This piece joins a folding hinge to an inflatable float on a survey boat, and the float must pull off by hand. Take the shoulder of the hinge's spigot as zero and measure outward.

- The spigot is 24.8 mm across and 28 mm long. It is cross-drilled 4.1 mm, vertically and horizontally, 13 mm from the shoulder.
- The float's socket is 28.4 mm high inside. Its width grows from 28.6 mm at the floor to 31.4 mm just inside the mouth, so that a cocked float still comes off. Its mouth is at 97 mm and its floor at 199 mm.
- A vertical 5 mm detent pin crosses the socket at 182 mm. It alone must fix the float's position.
- The float pushes up with 45 N at 152 mm in the worst case.

Mud and water get into the socket. The yearly need is 160.

A 28 mm tube slides in the socket with 0.2 mm of play above and below, and 0.3 to 1.7 mm at each side. A 1.5 mm wall leaves a 25 mm bore, which gives the spigot a 0.1 mm glue gap. I saw it from 6063-T6 tube and anodise it.

The length is 198 mm, 1 mm short of the socket's floor. If the end touched first, the pin could not line up.

The pin hole is 5.2 mm through both walls, with 13.4 mm of tube beyond it. It is vertical and so cuts the most stressed fibres, but it lies near the free end, where little bending is left. The rivet hole near the hinge sees far more, so I drill it horizontally.

At the shoulder the moment is 45 x 0.152 = 6.8 N m, or 9 MPa.

CAD program (CadQuery, mm):

```python
"""Outer beam. z runs outward from the hinge's shoulder; on the boat y is vertical and x horizontal."""

import cadquery as cq

HULL_X = 334
SEAT_OUT = 51
SEAT_END = 4
SEAT_END_PLAY = 1
SEAT_PIN = 5
SEAT_PIN_X = 30
OUTER_D = 28
TUBE_WALL = 1.5
BEAM_FOLD_X = 153
RIVET_HOLE = 4.1
RIVET_EDGE = 13
TONGUE_L = 29
OUTER_BEAM_L = HULL_X + SEAT_OUT - SEAT_END - SEAT_END_PLAY - BEAM_FOLD_X - TONGUE_L

OUTER_BEAM_RIVET = (RIVET_EDGE, "YZ", RIVET_HOLE)
OUTER_BEAM_PIN = (HULL_X + SEAT_PIN_X - BEAM_FOLD_X - TONGUE_L, "XZ", SEAT_PIN + 0.2)
OUTER_BEAM_HOLES = [OUTER_BEAM_RIVET, OUTER_BEAM_PIN]
diameter = OUTER_D
length = OUTER_BEAM_L
holes = OUTER_BEAM_HOLES

piece = (
    cq.Workplane("XY")
    .circle(diameter / 2)
    .circle(diameter / 2 - TUBE_WALL)
    .extrude(length)
)
for at, plane, d in holes:
    piece = piece.cut(
        cq.Workplane(plane, origin=(0, 0, at))
        .circle(d / 2)
        .extrude(diameter / 2 + 1, both=True)
    )

result = piece
```
